Four posts hold the removable front cover of a wafer load port. I need one design for all of them, 1,200 pieces a year.

Take the front face of the aluminium port plate as datum. The plate is 12 mm thick with an M6 thread right through, and its back faces clean wafer space, so nothing may come out there. The inner face of the steel cover lies 26.8 mm in front of the datum. The cover is 1.2 mm thick and is held by an M6 x 10 screw through a 6.6 mm hole.

The cover weighs about 6.5 kg. It comes off for service, and the post must stay in the plate when its screw is undone. The edge of a sheet housing runs 8 mm from the post's axis. The room is a cleanroom, wiped with alcohol.

A hexagon 10 mm across flats can be turned straight from hexagonal bar and gives a spanner its grip, so the post can be tightened harder than the cover screw. Its corners reach 5.8 mm from the axis, inside the 8 mm available.

The hexagon is 26.8 mm long and sets the cover's distance by itself. The M6 stud is 9 mm long and ends 3 mm inside the plate's back face. Next to the shoulder, 2 mm of it is relieved to 4.6 mm, so the thread runs out before the shoulder and the post seats flat.

At the other end, an M6 thread 11 mm deep takes the 8.8 mm of screw that passes the cover. At 1,200 a year, free-cutting 303 keeps turning and tapping quick, and it needs no paint that a spanner could chip.

The model, in CadQuery:

```python
"""Lower post."""

import math

import cadquery as cq

PITCH = {2: 0.4, 3: 0.5, 4: 0.7, 5: 0.8, 6: 1, 8: 1.25, 10: 1.5}
FLATS = {3: 5.5, 4: 7, 5: 8, 6: 10, 8: 13, 10: 16, 14: 17, 22: 25}
PLATE_T = 12
SKIN = 1.2
COVER_Y = -40
POST_L = -COVER_Y - SKIN - PLATE_T
POST_D, POST_STUD, POST_RELIEF = 6, 9, 2


def tapped(body, d, depth):
    """Blind threads; the core hole runs two pitches deeper."""
    body = body.faces(">Z").workplane().hole(d, depth)
    return body.faces(">Z").workplane().hole(round(d - PITCH[d], 1), depth + 2 * PITCH[d])


def relief_d(d):
    return round(d - 1.4 * PITCH[d], 1)


part = (
    cq.Workplane("XY", origin=(0, 0, -POST_STUD))
    .circle(POST_D / 2)
    .extrude(POST_STUD - POST_RELIEF)
    .faces("<Z")
    .edges()
    .chamfer(0.7 * PITCH[POST_D])
    .faces(">Z")
    .workplane()
    .circle(relief_d(POST_D) / 2)
    .extrude(POST_RELIEF)
    .faces(">Z")
    .workplane()
    .polygon(6, FLATS[POST_D] / math.cos(math.pi / 6))
    .extrude(POST_L)
)

result = tapped(part, POST_D, 11)
```
